- Bearing housing of an angle sensor on a tractor's front axle. The shaft follows the kingpin; the housing is held still by an arm.
- Datum: shaft axis; z = 0 at the underside of the disc on the kingpin.
- Arm: flat plate with its top face at z = 24, four M4 screws on a 44 mm square, hole 26 mm.
- Shaft: 10 mm, with two bearings 26 mm outside and 8 mm wide, from z = 33 to 49. A retaining clip on the shaft just below them reaches 16.2 mm diameter.
- Shaft seal: 22 mm outside, 7 mm wide, below the bearings.
- Circuit board, 26 x 43 mm: underside at z = 57, M3 screws at (0, ±17.5). It reads a magnet on the shaft's end at z = 54.
- A cover, 56 mm square, is gasketed round the board with four M4 screws on the same 44 mm square.
- Motion: 55 degrees each way, slow; load is little more than seal drag.
- Mud, washing, IP55, -25 to 55 °C.
- 3,000 a year.

The chip reads a magnet only 3 mm below its board, so bearings, board face and seal must share one axis and one height reference. I mill the housing from 56 mm square 6061-T6 bar in two set-ups. Seats this close would need full machining in a casting too.

It fills z = 24 to 57, from arm to board. One shoulder, 1.5 mm thick with a 19 mm hole, does two jobs: the bearings stop on its upper side and the seal on its lower. The hole clears the shaft's clip.

The bearing bore is 25.98 mm, a light press on the 26 mm rings. A 27.2 mm groove at z = 49 takes a circlip that keeps them in. The seal bore is 22 mm, with a tapered mouth so that the rubber is not cut as it is pressed in.

Four blind M4 threads enter from each end, 9.5 mm deep, so water cannot follow a screw through. Two M3 threads hold the board directly on the top face.

The part in CadQuery (millimetres):

```python
"""Sensor housing."""

import math
import cadquery as cq

LEAD = 0.5  # lead-in chamfer
PITCH = {3: 0.5, 4: 0.7, 5: 0.8, 6: 1, 8: 1.25, 10: 1.5}
PLATE_T = 4
ARM_Z = 20
BOX, BOX_R, BOX_GRID = 56, 6, 44
BOX_FROM = ARM_Z + PLATE_T
BOX_SEAM = 57
SMALL_SEAT_D = 25.98
SMALL_BEARING_W = 8
SMALL_BEARING_Z = 33
SMALL_SEAL_OD = 22
SMALL_SEAL_TOP, SMALL_SHOULDER_D = 31.5, 19
BORE_CLIP_GROOVE = 27.2
BORE_CLIP_SLOT = 1.3
HALL_SCREW_Y = 17.5
PZ = (0, 0, 1)
NZ = (0, 0, -1)


def revolved(points):
    return cq.Workplane("XZ").polyline(points).close().revolve(360, (0, 0), (0, 1))


def tapped(spots, z, along, size, deep):
    d = round(size - PITCH[size], 1)
    depth = deep + 2 * PITCH[size]
    tool = revolved([(0, 0), (size / 2, 0), (size / 2, deep), (d / 2, deep), (d / 2, depth), (0, depth + 0.3 * d)]).val()
    plane = cq.Plane(origin=(0, 0, z), xDir=(1, 0, 0), normal=along)
    return cq.Workplane(plane).pushPoints(spots).eachpoint(lambda loc: tool.moved(loc), True)


BOX_SPOTS = [(i * BOX_GRID / 2, j * BOX_GRID / 2) for i in (-1, 1) for j in (-1, 1)]
HALL_SPOTS = [(0, -HALL_SCREW_Y), (0, HALL_SCREW_Y)]
SPINDLE_SHOULDER = SMALL_BEARING_Z + 2 * SMALL_BEARING_W
HOUSING_BORE = [
    (SMALL_SEAT_D / 2 + LEAD, BOX_SEAM),
    (SMALL_SEAT_D / 2, BOX_SEAM - LEAD),
    (SMALL_SEAT_D / 2, SMALL_BEARING_Z),
    (SMALL_SHOULDER_D / 2, SMALL_BEARING_Z),
    (SMALL_SHOULDER_D / 2, SMALL_SEAL_TOP),
    (SMALL_SEAL_OD / 2, SMALL_SEAL_TOP),
    (SMALL_SEAL_OD / 2, BOX_FROM + LEAD * math.tan(math.radians(60))),
    (SMALL_SEAL_OD / 2 + LEAD, BOX_FROM),
]

clip_groove = (
    cq.Workplane("XY", origin=(0, 0, SPINDLE_SHOULDER))
    .circle(BORE_CLIP_GROOVE / 2)
    .extrude(BORE_CLIP_SLOT)
)

housing = (
    cq.Workplane("XY", origin=(0, 0, BOX_FROM))
    .rect(BOX, BOX)
    .extrude(BOX_SEAM - BOX_FROM)
    .edges("|Z")
    .fillet(BOX_R)
    .cut(revolved([(0, BOX_SEAM), *HOUSING_BORE, (0, BOX_FROM)]))
    .cut(clip_groove)
    .cut(tapped(BOX_SPOTS, BOX_SEAM, NZ, 4, 9.5))
    .cut(tapped(HALL_SPOTS, BOX_SEAM, NZ, 3, 5.5))
    .cut(tapped(BOX_SPOTS, BOX_FROM, PZ, 4, 9.5))
)

result = housing
```
